While a disconnector stands part way, the breaker's closing latch must stay locked. A rod from that latch passes a shaft that turns 33° with the disconnector. Design the plate on this shaft that lets the rod be drawn only at the two ends of the turn.

The shaft is 28 mm across. The rod runs parallel to it, 44.3 mm from its axis. It is 10 mm across, with a neck 5 mm across and 8 long. An M6 eye bolt in its end joins it to the latch's arm and sets its length. Your plate is carried by the inner face of a sector on the same shaft, whose hub is 42 mm across. At rest the neck reaches from 0.5 mm behind that face to 7.5 mm in front. To release the latch, the rod is drawn 16 mm forward, away from the sector.

Someone pulling hard on the handle puts 250 N on the rod. Allow 1 mm of error in its position. Closed box, 1,500 a year.

The rod's neck can stay in a slot while its full diameter is held back, so the plate is a curved keyhole with an eye at each end.

The slot follows the 44.3 mm radius over 33°. It is 7.5 mm wide, so the neck may stand 1.25 mm off centre. The eyes are 12 mm across and let the 10 mm rod through with 1 mm all round. Once the shaft has turned about 1.8° from either end, the rod's shoulder catches beside the slot. Centred, and clear of the eye from about 10° on, it bears on about 11 mm²: 250 / 11 = 23 MPa. Nearer the eye less of it catches: at 3° about 1.4 mm², which makes 180 MPa, and just past 1.8° its edge can dent.

Of the 7.5 mm of neck in front of the sector, the plate takes 6. That leaves 1.5 mm free on one side and 0.5 mm before the shoulder catches. Along the rod, the 1 mm of error is 0.5 mm more than that: the shoulder would stand in the eye and keep the disconnector from moving. So the eye bolt is set at assembly, by half turns of 0.5 mm, until the shoulder rests 0.5 to 1 mm behind the plate. The sector is pushed back for this, away from the latch, as the shaft has 0.7 mm of end play that could use up the gap. When the shaft comes forward again, at least 2 - 1 - 0.7 = 0.3 mm of neck stays free in front.

An outer radius of 55 mm leaves 4.7 mm beyond the eyes. The hub matches the sector's 42 mm. The plate is cut by laser from S355, welded to the sector and zinc-plated with it.

The model, in OpenSCAD:

```openscad
// Interlock gate. Turns with the sector. The gate rod's neck lies in its slot, and the rod's head passes only the holes at both ends: with the blades part way, the closing shaft can't turn.
// Origin on the shaft's axis; z = 0 is the face away from the sector.
// At assembly, with the sector pushed back from the latch, the eye bolt is set until the rod's shoulder rests 0.5 to 1 mm behind this plate.

$fn = 192;

function polar(r, angle, centre = [0, 0]) = centre + r * [cos(angle), sin(angle)];

function heading(a, b) = atan2(b[1] - a[1], b[0] - a[0]);

// The angle of a triangle between its sides a and b.
function corner(a, b, opposite) = acos((a * a + b * b - opposite * opposite) / (2 * a * b));

PIN_PLAY = 0.2;
CAMSHAFT = [140, 138];
CLOSE_ROLLER_ARM = 22;
CLOSE_ROLLER_ANGLE = 105;
CLOSE_PROP = 70;
CLOSE_ROLLER = polar(CLOSE_ROLLER_ARM, CLOSE_ROLLER_ANGLE, CAMSHAFT);
CLOSE = polar(CLOSE_PROP, CLOSE_ROLLER_ANGLE - 90, CLOSE_ROLLER);
LEVER_T = 8;
INTERLOCK = [-18, 73];
LOCK_SHAFT_D = 28;
SECTOR_HUB_D = 42;
GATE_ARM_Y = -41;
GATE_PIN = [CLOSE[0] + 15, 100];
EYE_BOLT = [6, 60, 14, 7];  // thread, length, eye, thick
GATE_GRIP = 16 + PIN_PLAY;  // of the clip pin through eye bolt and arm
GATE_END_PLAY = GATE_GRIP - LEVER_T - EYE_BOLT[3];
GATE_Y = GATE_ARM_Y - LEVER_T - (GATE_END_PLAY + EYE_BOLT[3]) / 2;
GATE_AT = [GATE_Y, GATE_PIN[1]];
GATE_T = 6;
GATE_R = 55;
GATE_SLOT = 7.5;
GATE_HOLE = 12;
SHAFT = [-208, 172];
OPENING = 70;
LOCK_CRANK = 75;
LOCK_CRANK_ANGLE = 15;
LOCK_LINK = 36;
LOCK_ARM = 150;
LOCK_PIN = polar(LOCK_CRANK, LOCK_CRANK_ANGLE, SHAFT);
LOCK_PIN_OPEN = polar(LOCK_CRANK, LOCK_CRANK_ANGLE - OPENING, SHAFT);

function lock_arm_angle(p) = heading(INTERLOCK, p) + corner(norm(p - INTERLOCK), LOCK_ARM, LOCK_LINK);

LOCK_ARM_ANGLE = lock_arm_angle(LOCK_PIN);
LOCK_ARM_OPEN = lock_arm_angle(LOCK_PIN_OPEN);
LOCK_TURN = LOCK_ARM_OPEN - LOCK_ARM_ANGLE;

module circles(d, centres) {
    for (c = centres) translate(c) circle(d = d);
}

// Rounds the sharp inside corners of the outline.
module blend(r) {
    offset(r = -r) offset(delta = r) children();
}

// Rounds the sharp outside corners of the outline.
module round_corners(r) {
    offset(r = r) offset(delta = -r) children();
}

// A curved band around the origin, from angle a to angle b.
module arc_band(r, width, a, b, steps = 32) {
    polygon(concat(
        [for (i = [0 : steps]) polar(r + width / 2, a + (b - a) * i / steps)],
        [for (i = [steps : -1 : 0]) polar(r - width / 2, a + (b - a) * i / steps)]
    ));
}

closed = GATE_AT - INTERLOCK;
r = norm(closed);
way = heading([0, 0], closed);

linear_extrude(height = GATE_T)
difference() {
    blend(4) union() {
        round_corners(3) intersection() {
            polygon([[0, 0], polar(2 * GATE_R, way - LOCK_TURN - 16), polar(2 * GATE_R, way + 16)]);
            circle(r = GATE_R);
        }
        circle(d = SECTOR_HUB_D);
    }
    circle(d = LOCK_SHAFT_D + 0.3);
    arc_band(r, GATE_SLOT, way - LOCK_TURN, way);
    circles(GATE_HOLE, [polar(r, way), polar(r, way - LOCK_TURN)]);
}
```
